- A robot's base is lowered onto its pedestal and must return to the same place after a repair. Two pins on a diagonal set it; this is the second.
- Datum: the seat face between pedestal and base, at the hole's centre.
- Below it: a 20.00 mm hole, 19 mm deep, in the pedestal. The pin stays in it for good.
- Above it: a 20.00 mm hole, 30 mm deep, in the base.
- The first pin is round, stands 976 mm away and has 0.05 mm of play each way.
- The two hole spacings may differ by 0.12 mm. This pin must allow for that, yet stop the base from turning.
- Bolts carry the working loads.
- 400 a year.

Two round pins with 0.05 mm of play each would take up only 0.10 mm of spacing error, and 0.12 mm is asked. So this pin is relieved along the line between the holes and left full across it.

It is turned from C45 bar and blackened. The lower 18 mm measures 20.04 mm and is pressed in. The upper part measures 19.90 mm. Two flats, 12 mm apart, start 1 mm below the seat. They leave 0.08 mm of play along the line, which with the first pin's 0.05 mm allows 0.13 mm. That is enough, with little to spare. If the flats started above the seat, a fully round length would stand in the base's hole with only 0.05 mm of play, and both pins together would allow 0.10 mm, which is 0.02 mm too little. The millimetre below the seat already tapers to 19.90 mm, so the flats take nothing from the press fit. Across the line the play stays at 0.05 mm, which holds the angle.

The pin rises 26 mm into the 30 mm hole. Its last 6 mm taper to 14 mm, to catch a heavy base that comes down slightly off centre.

The model, in CadQuery:

```python
"""Sword pin."""

import cadquery as cq

LOCATOR = 20

LOCATOR_PROFILE = [(LOCATOR / 2 - 1, -18), (LOCATOR / 2 + 0.02, -17), (LOCATOR / 2 + 0.02, -1), (LOCATOR / 2 - 0.05, 0), (LOCATOR / 2 - 0.05, 20), (LOCATOR / 2 - 3, 26)]
LOCATOR_FLATS, FLATS_FROM = 12, -1  # from below the seat, so that no full round stands in the base's hole

pin = (
    cq.Workplane("XZ")
    .polyline([(0, LOCATOR_PROFILE[0][1]), *LOCATOR_PROFILE, (0, LOCATOR_PROFILE[-1][1])])
    .close()
    .revolve(360, (0, 0), (0, 1))
)

flats = (
    cq.Workplane("XY", origin=(0, 0, FLATS_FROM))
    .rarray(1, LOCATOR + LOCATOR_FLATS / 2, 1, 2)
    .rect(2 * LOCATOR, LOCATOR - LOCATOR_FLATS / 2)
    .extrude(30 - FLATS_FROM)
)

result = pin.cut(flats)
```
